A small desk scale stands on three feet. This part provides two of them, side by side under one end of the base.

- The desk is z = 0. The base's flat seat, about 12 mm across, is at z = 22.5, midway between the feet.
- In the seat are a round-ended pocket, 10.1 x 5.1 mm and 1.5 mm deep, its long side square to the line of the feet, and a central M3 hole, tapped 8 mm deep.
- An M3 x 12 cap screw, head 5.5 mm across and 3 mm high, comes from below.
- Foot centres at least 60 mm apart; everything within 80 mm.
- Must not turn on the seat.
- Load: 15 N down at the seat, shared by both feet.
- Dry office, on polished desks.
- 20,000 a year.

The part is an arch with a boss at its crown, sand cast in grey iron and painted. It parts on its plane of symmetry, so the boss ends are crowned by 5 degrees and the soles are rounded to 25 mm for draft.

The feet stand about 63 mm apart between centres. Each carries 7.5 N, which bends the crown with 7.5 x 31.5 = 236 N·mm. On a rounded section 5.5 mm deep and 7.5 mm wide that is about 10 MPa, so castability sets the section and not strength.

One cutting set-up makes the seat, a 10 x 5 x 1.2 mm lug and a 3.4 mm hole. The lug has 0.1 mm of play in the pocket and stops the leg from turning, so one screw is enough. A 6 mm counterbore seats the screw 5.5 mm below the joint. Its head then lies just inside the boss, and 6.5 mm of screw enters the base.

The lug sets the height of the casting. Its top is at z = 23.7, and a boss cast with its top edge at the seat would peak at z = 23.1: 0.6 mm too low in the middle, and 1 mm at the lug's ends. So the boss is cast 3 mm above the seat, to a top edge at z = 25.5. That leaves about 2 mm to cut away above the lug.

CAD program (FreeCAD, mm):

```python
"""Cross leg."""

from math import copysign, cos, pi, radians, sin, tan
import FreeCAD as App
import Part
from FreeCAD import Vector

CLEAR_D = 3.4
SEAT_Z = 22.5
FULLNESS, CROWN, BLEND = 2.8, 5, 3  # section of the arch (2 is an ellipse); draft on the boss's ends, in degrees; root radius
CROSS_BOSS, CROSS_BOSS_Z = (14.5, 14, SEAT_Z + 3, 0.8), 14  # cast 3 mm above the seat, so that the lug can be cut from it
ARCH = [(32, -2, 5.5, 6), (29, 8, 6.5, 6.5), (21.5, 15.5, 7, 7), (11, 18, 6.5, 7.5), (0, 18, 5.5, 7.5)]  # from the middle, z, depth, width
SOLE_R = 25  # crown of the soles, for draft
LUG_L, LUG_W, LUG_H = 10, 5, 1.2  # oblong lug on its seat, which keys it to the base
LEG_SCREW_Z = 17
COUNTERBORE_D = 6


def corner_arc(before, corner, after, radius):
    """The arc that rounds a corner between two straight lines."""
    a = (before - corner).normalize()
    b = (after - corner).normalize()
    half = a.getAngle(b) / 2
    setback = radius / tan(half)
    middle = corner + (a + b).normalize() * (radius / sin(half) - radius)
    return Part.Arc(corner + a * setback, middle, corner + b * setback)


def boss(bottom, size):
    """A cast boss, its ends crowned for draft."""
    d0, d1, top, edge = size
    rise = tan(radians(CROWN)) / 2
    corners = [
        Vector(0, 0, bottom - d0 * rise),
        Vector(0, d0 / 2, bottom),
        Vector(0, d1 / 2, top),
        Vector(0, 0, top + d1 * rise),
    ]
    lower = corner_arc(*corners[:3], edge)
    upper = corner_arc(*corners[1:], edge)
    half = [
        Part.LineSegment(corners[0], lower.EndPoint if False else lower.StartPoint),
        lower,
        Part.LineSegment(lower.EndPoint, upper.StartPoint),
        upper,
        Part.LineSegment(upper.EndPoint, corners[3]),
        Part.LineSegment(corners[3], corners[0]),
    ] if False else None
    points = [corners[0], lower.StartPoint, lower.EndPoint, upper.StartPoint, upper.EndPoint, corners[3]]
    half = Part.Wire([
        Part.LineSegment(points[0], points[1]).toShape(),
        lower.toShape(),
        Part.LineSegment(points[2], points[3]).toShape(),
        upper.toShape(),
        Part.LineSegment(points[4], points[5]).toShape(),
        Part.LineSegment(points[5], points[0]).toShape(),
    ])
    return Part.Face(half).revolve(Vector(0, 0, 0), Vector(0, 0, 1), 360)


def limb(rows):
    """A cast limb along a curve in the xz plane, through rows of x, z, depth and width."""
    centres = [Vector(x, 0, z) for x, z, *_ in rows]
    stops = [0.0]  # chord lengths along the curve
    for a, b in zip(centres, centres[1:]):
        stops.append(stops[-1] + (b - a).Length)
    curve = Part.BSplineCurve()
    curve.interpolate(Points=centres, Parameters=stops)
    path = curve.toShape()
    turns = [pi * (k / 6 - 0.5) for k in range(12)]
    unit = [[copysign(abs(v) ** (2 / FULLNESS), v) / 2 for v in (cos(t), sin(t))] for t in turns]
    sections = []
    for centre, stop, (_, _, depth, width) in zip(centres, stops, rows):
        across = Vector(0, 1, 0)
        up = path.tangentAt(stop).cross(across)
        points = [centre + across * (width * u) + up * (depth * v) for u, v in unit]
        spline = Part.BSplineCurve()
        spline.interpolate(Points=points, PeriodicFlag=True, Parameters=[float(k) for k in range(len(points) + 1)])
        sections.append(Part.Wire([spline.toShape()]))
    return Part.makeLoft(sections, True, False, False, 8)


def cross_leg_casting():
    """The arch spans x and stands on z = 0."""
    reach = 2 * ARCH[0][0]
    soles = Part.makeCylinder(SOLE_R, 2 * reach, Vector(-reach, 0, SOLE_R), Vector(1, 0, 0))
    arch = limb([(-x, *rest) for x, *rest in ARCH[:-1]] + ARCH[::-1])
    casting = arch.common(soles).fuse(boss(CROSS_BOSS_Z, CROSS_BOSS))
    # the roots of the arch on the boss
    around = App.BoundBox(-8, -5, 0, 8, 5, 30)
    roots = [e for e in casting.Edges if not e.Degenerated and around.isInside(e.BoundBox)]
    return casting.makeFillet(BLEND, roots)


def lug():
    """The oblong lug, along y."""
    r, s = LUG_W / 2, (LUG_L - LUG_W) / 2
    outline = Part.Wire([
        Part.LineSegment(Vector(r, -s, SEAT_Z), Vector(r, s, SEAT_Z)).toShape(),
        Part.Arc(Vector(r, s, SEAT_Z), Vector(0, s + r, SEAT_Z), Vector(-r, s, SEAT_Z)).toShape(),
        Part.LineSegment(Vector(-r, s, SEAT_Z), Vector(-r, -s, SEAT_Z)).toShape(),
        Part.Arc(Vector(-r, -s, SEAT_Z), Vector(0, -s - r, SEAT_Z), Vector(r, -s, SEAT_Z)).toShape(),
    ])
    return Part.Face(outline).extrude(Vector(0, 0, LUG_H))


seat = Vector(0, 0, SEAT_Z)

result = cross_leg_casting().cut(Part.makeCylinder(CROSS_BOSS[0], 10, seat)).fuse(lug())
# the screw goes in from below
screw = Part.makeCylinder(CLEAR_D / 2, 2 * SEAT_Z).fuse(Part.makeCylinder(COUNTERBORE_D / 2, LEG_SCREW_Z))
result = result.cut(screw)

Part.show(result)
```
